Water can creep through the seam between a robot's front and rear covers where it runs over the shoulder. We want to catch it inside and let it out again lower down, through the same seam in the flank.

The seam is 1 mm wide and lies in the plane y 0. At the seam the flank's inner face is at x 206 from the tower's centre; from there it leans in by 3 degrees, both to the front and to the rear. A backing strip, 30 mm wide, runs up it behind the seam and ends at z 1,170 from the floor. A seal ledge above reaches out to x 168 with its underside near z 1,236; what runs along the seam may drip from it. Stay below that ledge.

The gutter is glued to the front cover only, as the rear cover has to come off.

Only drips, no load. Both shoulders need one, so 300 a year.

To catch drips from the ledge, the trough has to start inboard of its edge. It begins at x 158, 10 mm further in, and falls 20 mm over its 46 mm run to the flank, so water doesn't stand in it. The outer end is open at the seam, where the water leaves.

It is 30 mm wide like the strip below, with 2 mm side walls and a 2 mm inner end. The channel is 3 mm deep, enough for what passes a 1 mm seam.

A leg 3 mm thick at the seam, and 2.2 mm at its edges, reaches down the flank to z 1,170 and stands on the strip's end, which sets the height without measuring. The outer face follows the cover's leaning inner face with 0.15 mm, for adhesive on the front cover and as play on the rear one.

Sloping floor, end wall and leg have no undercut, so a plain two-part mould could make them in one piece, but 300 a year are few to spread its cost over. Sintered in PA12 it needs none, and nylon doesn't mind the wet.

The model, in build123d:

```python
"""Shoulder gutter."""

import math
from functools import cache
from build123d import *

HALF_W, FACE_R, CORNER_R = 209, 1500, 56
HALF_D = 222  # depth
DRAFT = 3  # the sides lean in from the seam
WALL = 3
GLUE = 0.15
HEIGHT = 1254
GUTTER_X, GUTTER_TOP, GUTTER_LOW, GUTTER_T = 158, 1224, 1203, 6
SEAM_STRIP_Z = 350
SEAM_STRIP_L = 820
SEAM_STRIP_W = 30
UP = (0, 0, 1)
LEAN = math.radians(DRAFT)


def corner(inset):
    """Where the side begins at the seam, where it meets the corner's arc, and where that meets the crowned face."""
    sin, cos, start, reach = math.sin(LEAN), math.cos(LEAN), HALF_W - inset / math.cos(LEAN), FACE_R - CORNER_R
    px, py = start - (CORNER_R - inset) * cos, FACE_R - HALF_D - (CORNER_R - inset) * sin
    along = py * cos - px * sin
    run = math.sqrt(along**2 - px**2 - py**2 + reach**2) - along
    grow = (FACE_R - inset) / reach
    return (start, 0), (start - run * sin, run * cos), ((px - run * sin) * grow, (py + run * cos) * grow + HALF_D - FACE_R)


@cache
def plan(inset, side=0, past=20):
    """The outline from above; with side, the front (-1) or rear (1) half, run on past the seam."""
    seam, flank, face = corner(inset)
    if side:
        seam = (seam[0] + past * math.tan(LEAN), -past)
    with BuildSketch() as outline:
        with BuildLine():
            for s in [side] if side else [1, -1]:
                a, b, c, d, e, f = [(m * s * x, s * y) for m, row in ((1, (seam, flank, face)), (-1, (face, flank, seam))) for x, y in row]
                Line(a, b)
                RadiusArc(b, c, inset - CORNER_R)
                RadiusArc(c, d, inset - FACE_R)
                RadiusArc(d, e, inset - CORNER_R)
                Line(e, f)
                if side:
                    Line(f, a)
        make_face()
    return outline.sketch


def prism(sketch, z0, z1):
    with BuildPart() as body:
        extrude(Pos(0, 0, z0) * sketch, amount=z1 - z0, dir=UP)
    return body.part


@cache
def make_shoulder_gutter():
    """Stands on a seam strip, catches what comes through the seam over the shoulder, and lets it out through the seam in the flank."""
    foot, wall = SEAM_STRIP_Z + SEAM_STRIP_L, HALF_W - WALL - GLUE
    with BuildPart() as gutter:
        with BuildSketch(Plane.XZ):
            Polygon((GUTTER_X, GUTTER_TOP), (GUTTER_X, GUTTER_TOP - GUTTER_T), (wall - 3, GUTTER_LOW - GUTTER_T), (wall - 3, foot), (wall, foot), (wall, GUTTER_LOW), align=None)
        extrude(amount=SEAM_STRIP_W / 2, both=True)
        with BuildSketch(Plane.XZ):
            Polygon((GUTTER_X + 2, GUTTER_TOP), (GUTTER_X + 2, GUTTER_TOP - 4), (wall, GUTTER_LOW - 3), (wall, GUTTER_TOP), align=None)
        extrude(amount=SEAM_STRIP_W / 2 - 2, both=True, mode=Mode.SUBTRACT)
        add(prism(plan(WALL + GLUE), foot, HEIGHT), mode=Mode.INTERSECT)
    return gutter.part


result = make_shoulder_gutter()
```
